A jack's two-part handle needs its lower main member; 4,000 a year. Measure from its lower end.

A plug is welded into that end, and the first 27 mm sit in a socket of 32.5 mm bore, where the handle must turn freely. The upper half slides 60 mm into the other end and is held by one M6 screw, 30 mm from the joint, so that users can take it apart. The hand pulls at 973 mm with up to 400 N, thousands of times a year.

The complete handle reaches to 1,028 mm and starts 27 mm below your piece. Each half should fit easily in an 850 mm carton. A foam sleeve will be pushed over the outside. Expect knocks, oil and damp.

The greatest bending is at the socket's mouth: 400 N × (973 − 27) mm = 378 Nm. A stock tube of 32 × 3 mm has a section modulus of 1,815 mm³, which gives 208 MPa. S355 carries that with a margin for knocks and welds well to the plug. The 32 mm outside leaves 0.5 mm of play in the socket.

I make it 533 mm long. With the plug below it, this half is 560 mm, close to the upper one, and both pack easily.

The tube is sawn square, and its 26 mm bore takes the plug and the upper half without machining. One 6.6 mm hole, 503 mm from the lower end, passes the M6 screw through one wall only. Bending there is about half of that at the socket. Powder coat protects the surface, and the plain outside lets the foam slide on.

The part in FreeCAD (millimetres):

```python
"""Lower tube."""

import FreeCAD as App
import Part
from FreeCAD import Vector

TUBE_D = 32
TUBE_T = 3
TUBE_Z = (62, 595)
SCREW_Z = 565

length = TUBE_Z[1] - TUBE_Z[0]
outer = Part.makeCylinder(TUBE_D / 2, length)
inner = Part.makeCylinder(TUBE_D / 2 - TUBE_T, length)
tube = outer.cut(inner)

# screw hole, through one wall only
screw_hole = Part.makeCylinder(
    6.6 / 2,
    7,
    Vector(TUBE_D / 2 + 1, 0, SCREW_Z - TUBE_Z[0]),
    Vector(-1, 0, 0),
)

result = tube.cut(screw_hole)
Part.show(result)
```
